When the outer end of a sprayer's boom hits a post, it swings rearward by 80° on a saddle, and this piece is the fixed half of that pivot, with the stops for both ends of the swing. Around the pivot's axis, a 20 mm pin passes through it, a friction ring of 60 mm bore, 100 mm outside and 3 mm thickness lies on top under 2.2 kN, and springs and washers up to 45 mm across press from below; a 35 mm wide stub tube from the arm ahead supports it and ends 26 mm from the axis. The saddle's flange hangs down behind with its flat inner face 54 mm from the axis, below a bend of 4 mm inner radius. The nuts of the saddle's U-bolts circle the axis no nearer than 78 mm, and the bolts' ends reach 12 mm below the saddle and pass over the stub. The 7 kg boom end has its centre 0.25 m outboard, jolts reach 3 g, and 80 a year must serve left and right.

One laser-cut plate can be support, bed of the friction ring and stop at once. It is 12 mm S235, welded on the stub and painted. With the ring it holds the saddle 15 mm above the stub, so the U-bolts' ends clear the stub by 3 mm. The outline stays within 73 mm of the axis, 5 mm inside the path of their nuts.

Two flats, each 53 mm from the axis and 80° apart, are the stops. The saddle's flange meets one when the boom is straight and the other when it is fully back, with 1 mm of play at the flange's flat face. The plate's top edge has less, because it stands 1 mm up into the bend, whose inside is there 50 + √(4² − 1²) = 53.87 mm from the axis. Flats at 53.8 mm would leave 0.07 mm there, less than the paint on the two parts, and the saddle could bind near both ends of its swing. The 0.2 mm at the flat face would be too little as well: paint takes about 0.15 mm of it, and a folded flange can stand 0.3 mm out of place. The pin can also shift by 0.15 mm in its hole. At 53 mm the top edge keeps 0.87 − 0.15 − 0.3 − 0.15 = 0.27 mm at worst, so it needs no chamfer. In return the boom can go about 1° past either end. There the edge meets the slope of the bend, which turns about a quarter of the push upward: a 3 g jolt of 52 N m, taken 47 mm from the axis, lifts the saddle's corner with 52 / 0.047 × 0.26 = 290 N, against 2.2 kN from the springs. The rounded heel between the flats stays inside the flange's path, so the saddle turns freely from one to the other. The heel is nowhere nearer the axis than 52.4 mm, so the outline also supports the whole friction ring. The hole is 20.3 mm for the pin.

Forward, a 44 mm wide nose reaches 70 mm from the axis. It overlaps the stub by 44 mm and leaves 4.5 mm on each side for a fillet weld. A jolt twists it with 7 × 9.81 × 3 × 0.25 = 52 N m, about 30 MPa in this section.

Turned over, the plate fits the other wing.

The part in CadQuery (millimetres):

```python
"""Saddle seat."""

import math
import cadquery as cq

SADDLE_T = 4
SADDLE_BACK = 50
BREAK_BACK = 80
SADDLE_SEAT_T = 12
SEAT_NOSE = 70
LINING = (60, 100, 3)
SADDLE_PIN_D = 20


def polar(radius, angle, centre=(0, 0)):
    return centre[0] + radius * math.cos(math.radians(angle)), centre[1] + radius * math.sin(math.radians(angle))


def pad(points, thickness):
    """A plate through corners (x, y, radius)."""
    body = cq.Workplane("XY").polyline([p[:2] for p in points]).close().extrude(thickness)
    for x, y, radius in points:
        body = body.edges(cq.selectors.NearestToPointSelector((x, y, thickness / 2))).fillet(radius)
    return body


flat, half, turn = SADDLE_BACK + SADDLE_T - 1, LINING[1] / 2, -90 - BREAK_BACK  # 1 mm of play, as the top edge stands in the flange's bend
heel = polar(flat / math.cos(math.radians(BREAK_BACK / 2)), turn + BREAK_BACK / 2)
seat = pad(
    [
        (half, -flat, 3),
        (half, 40, 10),
        (22, SEAT_NOSE, 10),
        (-22, SEAT_NOSE, 10),
        (*polar(half, turn - 90, polar(flat, turn)), 3),
        (*heel, flat + 2),
    ],
    SADDLE_SEAT_T,
)
seat = seat.faces(">Z").workplane(origin=(0, 0, 0)).hole(SADDLE_PIN_D + 0.3)

result = seat
```
